A welding head has to be mounted on a robot's tool flange to ISO 9409-1-40-4-M6. Please design the plate between the two; 300 a year are needed.

Origin: flange centre. The flange is 50 mm across and 12 mm thick. It has a 25 H7 centring bore 6 mm deep, four M6 threads on a 40 mm circle at 45° to the axes, and a 6 mm dowel standing out at (0, 20).

The head's bracket ends in a foot 16 mm wide and 58 mm long that lies along x. It has two M5 threads at (±19, 0). Foot and plate are joined on the bench, and the complete head is then screwed to the flange from the head's side.

The head weighs 3 kg with its centre about 120 mm off the flange's axis. Its position must come back after it has been removed.

The order of assembly shapes this plate: the M5 screws come from the flange side first, the M6 screws from the head side later.

It is turned from 6061-T6, 56 mm across and 10 mm thick, drilled from both sides and painted black where it stays in sight. Spigot, slot and all clamped faces are masked: 0.02 mm of paint on the spigot would use up its 0.04 mm of play in the flange. A 24.96 mm spigot, 4 mm long, centres it in the flange.

The M5 heads sink below the rear face and bear on 4.5 mm of metal. The M6 heads bear on 4 mm and end flush with the front. Their counterbores start 8.6 mm from the centre line, just outside the 8 mm half-width of the foot, so a key reaches all four with the bracket in place.

Spigot and dowel would be two close fits only 20 mm apart. So the dowel gets a slot, 6 mm wide and 7 mm long, pointing at the spigot. The spigot sets the position and the slot's flanks set the angle.

The model, in CadQuery:

```python
"""Head adapter."""

import cadquery as cq

LEAD = 0.5
PLAY = 0.04
DOWEL_FLOAT = 0.5  # of two close fits between two pieces one is a slot, which has so much room either way
CLEAR = {3: 3.4, 4: 4.5, 5: 5.5, 6: 6.6, 8: 9, 10: 11, 16: 18}
HEAD = {3: 5.5, 4: 7, 5: 8.5, 6: 10, 8: 13, 10: 16, 12: 18}
FLANGE_BORE = 25
FLANGE_CIRCLE = 40
ADAPTER_D, ADAPTER_T, ADAPTER_SCREWS = 56, 10, [(-19, 0), (19, 0)]

top = cq.Workplane("XY", origin=(0, 0, ADAPTER_T))
underside = cq.Workplane("XY").workplane(invert=True)

spigot = (
    cq.Workplane("XY")
    .circle((FLANGE_BORE - PLAY) / 2)
    .extrude(-4)
    .faces("<Z")
    .chamfer(LEAD)
)

adapter = (
    cq.Workplane("XY")
    .circle(ADAPTER_D / 2)
    .extrude(ADAPTER_T)
    .faces(">Z")
    .chamfer(1)
    .faces("<Z")
    .chamfer(LEAD)
    .union(spigot)
)

# Clearance holes for cap screws, counterbored for their heads
adapter = (
    adapter.copyWorkplane(top)
    .polarArray(FLANGE_CIRCLE / 2, 45, 360, 4)
    .cboreHole(CLEAR[6], HEAD[6] + 1, ADAPTER_T - 4)
)
adapter = (
    adapter.copyWorkplane(underside)
    .pushPoints(ADAPTER_SCREWS)
    .cboreHole(CLEAR[5], HEAD[5] + 1, 5.5)
)

# The dowel slot points at the spigot
adapter = (
    adapter.copyWorkplane(top)
    .center(0, FLANGE_CIRCLE / 2)
    .slot2D(6 + 2 * DOWEL_FLOAT, 6, 90)
    .cutThruAll()
)

result = adapter
```
